Datum: the wing's leading edge on its chord line; x from the aircraft's centre, distances aft along the chord.
- Job: fill the gap between a drone's round fuselage and the flat root of its removable right wing, and locate the joint's parts.
- Wing root: x 120, chord 345, 12.5% thick, 2.5% camber, nose up 2.5°.
- Fuselage: superelliptic (exponent 2.4), 238 wide, 274 high, centre 85 below the datum. The part is fixed to its skin.
- Two tube sleeves, 32 and 22 across, at 98 and 183 aft, 7.3 above the chord line. They need 0.4 of play for a gauge.
- Two locking tongues, 14 x 6, at 45 and 205 aft, same height; each has a head 19 wide and 4 long at its inner end, x 106.
- A connector at 143 aft, same height: flange 12.5 x 53, seated 4.2 inside the root face, screws 47 apart; its body needs a cut-out of 11.4 x 42.5.
- Outward pull on the wing in hover: up to 20 N.
- 100 a year; painted outside.

One side is an aerofoil and the other a saddle on a curved body. I print it in PA12, because 100 a year wouldn't pay for a mould. The shape itself would allow one in two halves, as the shell and all its sockets open along x.

It's a shell 1.5 thick with a 2 mm root face. The fuselage side is cut to the body's own curve with a 0.15 glue gap. Bosses stand only where something is held.

The sleeve sockets are 32.4 and 22.4 with 1.8 walls and a lead-in. The slot for the rear tongue's head thins the smaller one's wall to 1.15 on that side. The gauge sets the tubes, and glue then fills the play. The tongues enter from inside. Their heads stop behind a 10 mm thick shoulder, so the wing's outward pull presses them against nylon and doesn't rest on their own glue. At 10 N per tongue that is a light load. The fairing itself is held by glue alone, on the skin and the sleeves. On the main sleeve's 2000 mm² or so, the whole 20 N makes 0.01 N/mm², which is light too.

The connector sits in a recess 1 mm larger than its flange, with pilot holes for tapping screws, so that it can be lined up before it is tightened.

The model, in build123d:

```python
"""Right root fairing."""

import math
from dataclasses import dataclass, replace
from functools import cache
from build123d import *

BOND = 0.15  # glue line
SLIP = 0.3  # play of a slot or socket that is printed, formed or cut by laser
SEAM = 0.09  # from a half shell's rim to its parting plane
LEAD_IN = 0.5
PILOT = 1.7  # for 2.2 tapping screws
FUSELAGE = (
    (-1215, 37, 263, 337, 2), (-1160, 37, 263, 337, 2), (-1050, 44, 252, 340, 2.2), (-880, 55, 229, 343, 2.4),
    (-700, 74, 196, 347, 2.4), (-550, 93, 160, 353, 2.4), (-400, 109, 124, 359, 2.4), (-250, 117, 102, 363, 2.4),
    (-100, 119, 94, 367, 2.4), (50, 119, 92, 369, 2.4), (200, 117, 94, 363, 2.4), (350, 109, 100, 343, 2.4),
    (470, 96, 111, 312, 2.4), (560, 77, 127, 277, 2.3), (610, 57, 145, 250, 2.2), (638, 35, 164, 227, 2.1),
    (649, 18, 179, 212, 2), (652, 9, 187, 205, 2))
TAPE_GLUE = 0.05
WING_AT, INCIDENCE = (0, 63, 316), 2.5
WING_EDGE = 0.6
EDGE = 1.0
ROOT_X = 120
TIP_X = 1470
TUBE_Z = 7.3
MAIN_Y = -98
MAIN_SLEEVE = (32, 30.1)
REAR_Y = -183
REAR_SLEEVE = (22, 20.2)
SLEEVE_FLOAT = 0.4  # play of every sleeve in its seats: one gauge sets all sleeves and tongues while they are bonded
WIRE_Y = -143
LOCK_YS = (-45, -205)
TONGUE_SPAN, TONGUE_W, TONGUE_T, TONGUE_HEAD = (106, 154), 14, 6, (4, 19)
DSUB_FLANGE = (12.5, 53, 1)
DSUB_CUTOUT = (11.4, 42.5)
DSUB_PITCH = 47
DSUB_MATE = 4.2


def block(xs, ys, zs):
    return Solid.make_box(xs[1] - xs[0], ys[1] - ys[0], zs[1] - zs[0], Plane((xs[0], ys[0], zs[0])))


def post(d, z0, z1, at=Location()):
    """A cylinder along the z of a place."""
    return at * Solid.make_cylinder(d / 2, z1 - z0, Plane.XY.offset(z0))


def rod(d, a, b):
    way = Vector(b) - Vector(a)
    return Solid.make_cylinder(d / 2, way.length, Plane(a, z_dir=way))


def slab(xs, ys, zs, radius):
    """A block whose upright edges are round."""
    plain = block(xs, ys, zs)
    return plain.fillet(radius, plain.edges().filter_by(Axis.Z))


def socket(d, mouth, end):
    """A bore with a lead-in at its mouth."""
    way, r = Vector(end) - Vector(mouth), d / 2
    profile = Wire.make_polygon([(0, 0, -0.3), (r + LEAD_IN + 0.3, 0, -0.3), (r, 0, LEAD_IN), (r, 0, way.length), (0, 0, way.length)])
    return Plane(mouth, z_dir=way).location * Solid.revolve(Face(profile), 360, Axis.Z)


def about(middle, width):
    return middle - width / 2, middle + width / 2


def curve(points):
    return Edge.make_spline(points, parameters=list(range(len(points))))


def band(outer, inner):
    """The face between two curves that run side by side."""
    return Face(Wire([outer, Edge.make_line(outer @ 1, inner @ 1), inner, Edge.make_line(inner @ 0, outer @ 0)]))


def lofted(faces, ruled=False):
    return Solid.make_loft([face.outer_wire() for face in faces], ruled)


def stations(a, b, step):
    count = max(round((b - a) / step), 1)
    return [a + (b - a) * k / count for k in range(count + 1)]


def blend(rows, at):
    """The sizes between two rows, on smooth curves that never overshoot them."""
    rates = [[(v - u) / (b[0] - a[0]) for u, v in zip(a[1:], b[1:])] for a, b in zip(rows, rows[1:])]
    slopes = [rates[0], *([2 * p * q / (p + q) if p * q > 0 else 0 for p, q in zip(a, b)] for a, b in zip(rates, rates[1:])), rates[-1]]
    k = max([0] + [i for i, row in enumerate(rows[:-1]) if row[0] <= at])
    h = rows[k + 1][0] - rows[k][0]
    t = (at - rows[k][0]) / h
    return [(1 + 2 * t) * (1 - t) ** 2 * a + t * (1 - t) ** 2 * h * p + t * t * (3 - 2 * t) * b + t * t * (t - 1) * h * q
            for a, b, p, q in zip(rows[k][1:], rows[k + 1][1:], slopes[k], slopes[k + 1])]


@dataclass(frozen=True)
class Hull:
    """A body along y through superelliptic sections. Depth is measured inward from its skin."""
    rows: tuple
    step: float

    @cache
    def size(self, y):
        return blend(self.rows, y)

    def level(self, x, y, z):
        half, low, high, full = self.size(y)
        return (abs(x / half) ** full + abs((2 * z - low - high) / (high - low)) ** full) ** (1 / full)

    def normal(self, p):
        steps = (Vector(0.05, 0, 0), Vector(0, 0.05, 0), Vector(0, 0, 0.05))
        return Vector(*(self.level(*(p + e)) - self.level(*(p - e)) for e in steps)).normalized()

    def point(self, y, angle, depth=0):
        """Angle runs from -90 at the keel to 90 at the spine."""
        half, low, high, full = self.size(y)
        c, s = math.cos(math.radians(angle)), math.sin(math.radians(angle))
        r = (abs(c) ** full + abs(s) ** full) ** (-1 / full)
        skin = Vector(half * r * c, y, (low + high) / 2 + (high - low) / 2 * r * s)
        out = self.normal(skin)
        return skin - Vector(out.X, 0, out.Z) * (depth / (1 - out.Y ** 2))

    def angle_where(self, y, beyond, depth=0, low=-90, high=90):
        for _ in range(20):
            middle = (low + high) / 2
            low, high = (low, middle) if beyond(self.point(y, middle, depth)) else (middle, high)
        return low

    def at_height(self, y, z, depth=0):
        return self.point(y, self.angle_where(y, lambda p: p.Z > z, depth), depth)

    def spot(self, y, angle):
        """A place on the skin, with z looking out."""
        p = self.point(y, angle)
        out = self.normal(p)
        return Location(Plane(p, x_dir=Vector(0, 1, 0).cross(out), z_dir=out))

    def arc(self, y, start, end, depth=0):
        return [self.point(y, start + (end - start) * k / 20, depth) for k in range(21)]

    def flank(self, y, depth=0, seam=0):
        points = self.arc(y, -90, 90, depth)
        return curve([Vector(seam, y, points[0].Z), *points[1:-1], Vector(seam, y, points[-1].Z)])

    def section(self, y, depth=0):
        right = self.flank(y, depth)
        return Face(Wire([right, right.mirror(Plane.YZ)]))

    def solid(self, y0, y1, depth=0, step=None):
        return lofted([self.section(y, depth) for y in stations(y0, y1, min(step or self.step, (y1 - y0) / 2))])

    def half_shell(self, y0, y1, wall):
        return [band(self.flank(y, 0, SEAM), self.flank(y, wall, SEAM)) for y in stations(y0, y1, self.step)]

    def off_seam(self, y, x, depth=0):
        """The angle above the widest line at which the section has narrowed to x."""
        return self.angle_where(y, lambda p: p.X < x, depth, low=0)

    def tape(self, y0, y1, side, wall, width, thick):
        """The sections of a tape inside the upper (1) or lower (-1) seam."""
        def section(y):
            angle = self.off_seam(y, width / 2, wall)
            return band(*(curve(self.arc(y, side * angle, side * (180 - angle), wall + TAPE_GLUE + more)[::4]) for more in (0, thick)))
        return [section(y) for y in stations(y0, y1, self.step)]


@dataclass(frozen=True)
class Foil:
    """A straight-tapered surface along x with NACA four-digit sections. root, tip: x, y of the leading edge, chord."""
    root: tuple
    tip: tuple
    thick: float
    camber: float = 0
    edge: float = EDGE

    def plan(self, x):
        share = (x - self.root[0]) / (self.tip[0] - self.root[0])
        return [a + (b - a) * share for a, b in zip(self.root[1:], self.tip[1:])]

    def skin(self, x, s, side):
        (lead, chord), u = self.plan(x), s * s
        half = 5 * self.thick * (0.2969 * s - 0.126 * u - 0.3516 * u ** 2 + 0.2843 * u ** 3 - 0.1036 * u ** 4)
        mean = self.camber * (1 - ((u - 0.4) / (0.4 if u < 0.4 else 0.6)) ** 2)
        return Vector(x, lead - u * chord, (mean + side * half) * chord + side * self.edge * u)

    def point(self, x, u, side, depth=0):
        """At the share u of the chord; side is 1 above and -1 below."""
        s = math.sqrt(u)
        along = (self.skin(x, s + 0.001, side) - self.skin(x, s - 0.001, side)).normalized()
        return self.skin(x, s, side) - Vector(0, along.Z, -along.Y) * (side * depth)

    def share(self, x, y):
        lead, chord = self.plan(x)
        return (lead - y) / chord

    def z(self, x, y, side, depth=0):
        return self.point(x, self.share(x, y), side, depth).Z

    def flank(self, x, side, depth=0, end=1, seam=0):
        chord = self.plan(x)[1]
        nose = 1.1 * self.thick ** 2 * chord  # a wall deeper than this radius ends in a point
        first = math.sqrt(max((1.3 * depth) ** 2 - nose ** 2, 0) / (2 * nose * chord))
        points = [self.point(x, (first + (math.sqrt(end) - first) * k / 18) ** 2, side, depth) for k in range(19)]
        front = sum(self.point(x, first ** 2, either, depth).Y for either in (1, -1)) / 2
        return curve([Vector(x, front, side * seam), *points[1:]])

    def section(self, x, depth=0, end=1):
        upper, lower = self.flank(x, 1, depth, end), self.flank(x, -1, depth, end)
        return Face(Wire([upper, Edge.make_line(upper @ 1, lower @ 1), lower]))

    def cut(self, x, lead, chord, depth=0, end=1):
        """The same section with another plan, for tips."""
        return replace(self, root=(0, lead, chord), tip=(1, lead, chord)).section(x, depth, end)

    def solid(self, x0, x1, depth=0, end=1):
        return lofted([self.section(x, depth, end) for x in (x0, x1)], ruled=True)


BODY = Hull(FUSELAGE, 22)
WING_FOIL = Foil((ROOT_X, 0, 345), (TIP_X, 0, 212), 0.125, 0.025, WING_EDGE)
ALONG_X = Rot(0, 90, 0)
WING = Pos(WING_AT) * Rot(INCIDENCE, 0, 0)
ROOT_SOCKET = Pos(ROOT_X - DSUB_MATE, WIRE_Y, TUBE_Z) * ALONG_X
SLEEVES = ((MAIN_Y, MAIN_SLEEVE[0]), (REAR_Y, REAR_SLEEVE[0]))


def across(y, z, d, x0, x1):
    return rod(d, (x0, y, z), (x1, y, z))


def socket_across(y, z, d, mouth, end):
    return socket(d, (mouth, y, z), (end, y, z))


def dsub_seat(place):
    """The recess, window and pilot holes of a D-sub."""
    return [place * slab(about(0, DSUB_FLANGE[0] + 1), about(0, DSUB_FLANGE[1] + 1), (0, 12), 1),
            place * slab(about(0, DSUB_CUTOUT[0]), about(0, DSUB_CUTOUT[1]), (-16, 1), 1),
            *(post(PILOT, -7, 1, place * Pos(0, y)) for y in about(0, DSUB_PITCH))]


TONGUE_SHOULDER = TONGUE_SPAN[0] + TONGUE_HEAD[0]


def tongue_slot(y, x0, x1, width=TONGUE_W):
    return block((x0, x1), about(y, width + SLIP), about(TUBE_Z, TONGUE_T + SLIP))


@cache
def make_right_root_fairing():
    """The stub between the round fuselage and the wing's flat root."""
    start = 70
    bosses = [*(across(y, TUBE_Z, d + 4, start, ROOT_X) for y, d in SLEEVES), block((ROOT_X - 13, ROOT_X), about(WIRE_Y, DSUB_FLANGE[1] + 9), about(TUBE_Z, 18)),
              *(block((TONGUE_SHOULDER, ROOT_X), about(y, TONGUE_HEAD[1] + 2), about(TUBE_Z, 14)) for y in LOCK_YS)]
    with BuildPart() as fairing:
        add(WING_FOIL.solid(start, ROOT_X))
        add(WING_FOIL.solid(start - 1, ROOT_X - 2, 1.5, 0.93).cut(*bosses), mode=Mode.SUBTRACT)
        add(WING.inverse() * BODY.solid(-310, 90, -BOND), mode=Mode.SUBTRACT)
        add([socket_across(y, TUBE_Z, d + SLEEVE_FLOAT, ROOT_X, start) for y, d in SLEEVES], mode=Mode.SUBTRACT)
        add([tongue_slot(y, TONGUE_SHOULDER - 1, ROOT_X + 1) for y in LOCK_YS], mode=Mode.SUBTRACT)
        add([tongue_slot(y, start, TONGUE_SHOULDER, TONGUE_HEAD[1]) for y in LOCK_YS], mode=Mode.SUBTRACT)
        add(dsub_seat(ROOT_SOCKET), mode=Mode.SUBTRACT)
    return fairing.part


result = make_right_root_fairing()
```
